A hollow cast robot forearm has two openings of about 66 × 38 mm left over from casting. Each needs closing, to keep cardboard dust and fingers out of a space that holds no mechanism. Round each opening is a flat, unmachined pad of 106 × 74 mm with four M4 threads at ±43 and ±27 mm from the middle. There is no load apart from an occasional knock, and the arm moves quickly, so weight counts a little. Two go on each robot, which makes 600 a year.

With no load and no pressure to hold, this is a plain sheet cover. I laser-cut it from DC01, 2 mm thick: stiff enough across a 38 mm gap and about 0.1 kg. A pressed cover with a rim would be stiffer, but it needs a tool and brings nothing here.

The outline is 104 × 72 mm with 7 mm corners, 1 mm inside the pad on every side, so a cast edge that strays a little doesn't leave it overhanging. It overlaps the opening by 19 mm at the ends and 17 mm along the sides. The four holes are 4.5 mm for M4, which gives some play against the threads, and their centres lie 9 mm from the edges. Tumbling breaks the cut edges and powder coating protects the steel.

The part in build123d (millimetres):

```python
"""Hatch cover."""

from build123d import *

CLEARANCE = {3: 3.4, 4: 4.5, 5: 5.5, 6: 6.6, 8: 9, 10: 11, 12: 13.5, 16: 17.5, 20: 22}


def machine(features):
    """Cuts the features from the part being built."""
    for feature in features:
        add(feature.solids(), mode=Mode.SUBTRACT, clean=False)


HATCH, HATCH_SCREWS = (104, 72), [(i * 43, j * 27) for i in (-1, 1) for j in (-1, 1)]
HATCH_T = 2
HATCH_HOLES = [(*p, CLEARANCE[4]) for p in HATCH_SCREWS]
size = HATCH
thickness = HATCH_T
corner = 7
holes = HATCH_HOLES
cuts = ()

with BuildPart() as part:
    with BuildSketch():
        RectangleRounded(*size, corner)
        for x, y, d in holes:
            with Locations((x, y)):
                RectangleRounded(*d, 3, mode=Mode.SUBTRACT) if isinstance(d, tuple) else Circle(d / 2, mode=Mode.SUBTRACT)
    extrude(amount=thickness)
    machine(cuts)

result = part.part
```
